A boom joint on a medical cart must not drift when the floor is up to 2.5° out of level, which takes 1.5 N m at this axis. Friction on its stainless spindle, 24.96 mm in diameter, provides it. Design the piece that rubs. It slides in an 11 mm hole square to the spindle. A stack of disc springs, with a 7.2 mm hole, pushes on its back with 780 N; the stack begins 26.5 mm from the spindle's axis. The joint is turned by hand many times a day, without lubrication, and the spindle must outlast this piece. One goes in each of 400 carts a year.

The piece should wear before the spindle does, so it is brass on stainless steel. At a friction of 0.25, 780 N at a radius of 12.5 mm gives 2.4 N m, well over the 1.5 N m asked.

It is a plain round slug, turned and parted off at 10.96 mm to slide in the 11 mm hole. A hollow of the spindle's own diameter, 24.96 mm, is then milled across its front. The load spreads over the full face, about 94 mm², at 8 MPa; a flat end would touch along a line. The hollow also keeps the slug from turning in its hole.

From the bottom of the hollow to the back it is 14 mm long, which brings the flat back to where the springs begin. That back covers the 7.2 mm hole of the first disc and gives its inner edge a seat. Its edge has a 0.3 mm chamfer.

The part in build123d (millimetres):

```python
"""Elbow shoe."""

from math import acos, sin, tan
from build123d import *

PLAY = 0.04
HOUSING_D = 68
SWIVEL_D = 35
ELBOW_D = 25
PAN_D = 16
KNUCKLE_BACK = 38
TILT_BACK = 26
SHOE_D = 11
BRAKE_SCREW_L = 8
BRAKE_DISCS = 4
BRAKES = {"Swivel": (SWIVEL_D, HOUSING_D / 2, 0.88), "Elbow": (ELBOW_D, KNUCKLE_BACK, 0.88), "Pan": (PAN_D, TILT_BACK, 0.88)}
X = Vector(1, 0, 0)
Y = Vector(0, 1, 0)


def path(points, close=False):
    """Lines through points (x, y), with a tangent arc at each (x, y, radius)."""
    spots, corners = [Vector(*p[:2]) for p in points], []
    for k, p in enumerate(points):
        if len(p) < 3 or not p[2]:
            corners.append([spots[k]])
            continue
        a, b = (spots[k - 1] - spots[k]).normalized(), (spots[(k + 1) % len(spots)] - spots[k]).normalized()
        half = acos(a.dot(b)) / 2
        corners.append([spots[k] + a * (p[2] / tan(half)), spots[k] + (a + b).normalized() * (p[2] / sin(half) - p[2]), spots[k] + b * (p[2] / tan(half))])
    edges = []
    for here, there in zip(corners, corners[1:] + corners[:close]):
        if len(here) == 3:
            edges.append(Edge.make_three_point_arc(*here))
        if (there[0] - here[-1]).length > 1e-5:
            edges.append(Edge.make_line(here[-1], there[0]))
    return Wire(edges)


def outline(points, inset=0):
    rim = path(points, close=True)
    face = Face(rim.offset_2d(-inset, Kind.INTERSECTION if inset > 0 else Kind.ARC) if inset else rim)
    return face if face.normal_at().Z > 0 else -face


def across(axis, at):
    """The sketch plane square to an axis. Its coordinates are y, z for X; x, z for Y; x, y for Z."""
    return Plane.YZ.offset(at) if axis == X else Plane.XZ.offset(-at) if axis == Y else Plane.XY.offset(at)


def prism(shape, axis, start, end, mode=Mode.ADD, draft=0):
    """Extrudes an outline or a sketch along an axis; with draft it narrows from start to end."""
    with BuildSketch(across(axis, start)) as flat:
        add(outline(shape) if isinstance(shape, list) else shape)
    way = axis * (1 if end > start else -1)
    if not draft:
        return extrude(flat.sketch, amount=abs(end - start), dir=way, mode=mode)
    solid = Solid.extrude(flat.sketch.face(), way * abs(end - start))
    walls = [f for f in solid.faces() if abs(f.normal_at().dot(way)) < 0.5]
    return add(solid.draft(walls, Plane(axis * start, z_dir=way), draft), mode=mode)


def lathe(profile):
    """Revolves an outline of (radius, z) about z."""
    with BuildSketch(Plane.XZ) as flat:
        add(outline(profile))
    return revolve(flat.sketch, Axis.Z)


def disc(d, x=0, y=0):
    return Face(Wire.make_circle(d / 2, Plane((x, y, 0))))


def shoe_profile(name):
    """Along z, from the spindle's axis outward."""
    d, face, fitted = BRAKES[name]
    r, tip, back = (SHOE_D - PLAY) / 2, d / 2 - 2.5, face - BRAKE_SCREW_L - BRAKE_DISCS * fitted
    return [(0, tip), (r, tip), (r, back - 0.3), (r - 0.3, back), (0, back)]


name = "Elbow"

with BuildPart() as shoe:
    lathe(shoe_profile(name))
    prism(disc(BRAKES[name][0] - PLAY), X, -SHOE_D, SHOE_D, Mode.SUBTRACT)

result = shoe.part
```
